Two uprights, left and right, hold the rear of a robot's welded cargo frame. Heights are above the floor.

- Stands on a 40 mm steel tube at 262 mm and carries a 25 mm wide rail at 1,170 mm; welded at both.
- M4 screws at 397, 770 and 1,143 mm run front to back through it. They clamp a thin wall on its front to a plastic cover behind.
- A shelf support is held on its front by an M4 screw at 729 mm.
- A 12 mm trim bar lies on its outboard face. It is held at 360, 610, 860 and 1,110 mm by M4 screws driven from inboard, heads 7.6 mm across.
- Someone leaning on the roof puts 75 N sideways on its top.
- Its front and back faces are at most 30 mm apart.
- 300 a year, preferably one part for both sides.

Square tube 25 x 25 x 2 matches the rail above and gives flat faces on all four sides. It is sawn to 908 mm and drilled in a jig.

The long screws would crush a hollow section. Their holes are 8.2 mm, for sleeves that are welded in and carry the clamping force. An 11 mm countersink takes each weld, so it can be dressed flush under the wall.

The shelf's screw needs a thread in a 2 mm wall, so there is a 6 mm hole for a rivet nut, countersunk for its head. I repeat it on the back. The post can then be turned about and serves left and right.

For the trim, the outboard wall has 4.5 mm holes. Opposite each is a 9 mm hole that lets the screw's head pass inside.

Held only at its foot, the post sees about 65 MPa at the lowest of these holes under 75 N.

The part in FreeCAD (millimetres):

```python
"""Rear post."""

import FreeCAD as App
import Part
from FreeCAD import Vector

CLEAR = {3: 3.4, 4: 4.5, 5: 5.5, 6: 6.6, 8: 9}  # clearance holes, ISO 273 medium
NUT_HOLE, NUT_HEAD = 6, 7  # blind rivet nut M4, set flush in a countersink
COLUMN_FOOT = 268
TRAY_Z = 220
TRAY_T = 2
TRAY_FLOOR = TRAY_Z + TRAY_T
REAR_SCREW_ZS = (397, 770, 1143)
CEILING_Z = 1170
LIP_Z = 1202
SHELF_Z = 735
LEDGE_H = 12
LEDGE_Z = SHELF_Z - LEDGE_H / 2
TUBE_WALL = 2
TUBE_R = 3
SILL = 40
POST = 25
RAIL_Z = TRAY_FLOOR + SILL
WALL_LIP_MID = (COLUMN_FOOT + LIP_Z) / 2
WALL_LIP_ZS = [WALL_LIP_MID + k * 125 for k in (-3, -1, 1, 3)]
SLEEVE_D = 8
WELD_PLAY = 0.2
SLEEVE_HOLE, SLEEVE_WELD = SLEEVE_D + WELD_PLAY, 11  # their welds lie in a countersink, and are dressed flush
TUBE_SINKS = {NUT_HOLE: NUT_HEAD, SLEEVE_HOLE: SLEEVE_WELD}
KEY_HOLE = 9


def bores(holes):
    """What holes take away; each is (mouth, way, diameter, depth)."""
    return [Part.makeCylinder(d / 2, depth, at, way) for at, way, d, depth in holes]


def rounded_bar(width, height, radius, start, end):
    """Solid bar along z with rounded corners."""
    bar = Part.makeBox(width, height, end - start, Vector(-width / 2, -height / 2, start))
    return bar.makeFillet(radius, [e for e in bar.Edges if e.BoundBox.ZLength > 0.001])


def tube(width, height, start, end, holes=()):
    """Square or oblong tube along z, with its holes; those for rivet nuts and sleeves are countersunk."""
    bar = rounded_bar(width, height, TUBE_R, start, end)
    bar = bar.cut(rounded_bar(width - 2 * TUBE_WALL, height - 2 * TUBE_WALL, TUBE_R - TUBE_WALL, start, end))
    if holes:
        bar = bar.cut(bores(holes))
    for at, way, d, _ in holes:
        sink = TUBE_SINKS.get(d)
        if sink:
            bar = bar.cut(Part.makeCone(sink / 2, d / 2, (sink - d) / 2, at, way))
    return bar


def one_wall(width, way, across, z, d):
    """A hole through the wall that faces along way."""
    mouth = way * (width / 2) + Vector(abs(way.y), abs(way.x), 0) * across + Vector(0, 0, z)
    return (mouth, way * -1, d, TUBE_WALL + 1)


X, NX, Y, NY = Vector(1, 0, 0), Vector(-1, 0, 0), Vector(0, 1, 0), Vector(0, -1, 0)
REAR_POST_TUBE = (POST, POST, RAIL_Z, CEILING_Z, [
    *[one_wall(POST, way, 0, z, SLEEVE_HOLE) for way in (X, NX) for z in REAR_SCREW_ZS],
    *[one_wall(POST, way, 0, LEDGE_Z, NUT_HOLE) for way in (X, NX)],
    *[one_wall(POST, way, 0, z, d) for way, d in ((Y, CLEAR[4]), (NY, KEY_HOLE)) for z in WALL_LIP_ZS]])

result = tube(*REAR_POST_TUBE)
Part.show(result)
```
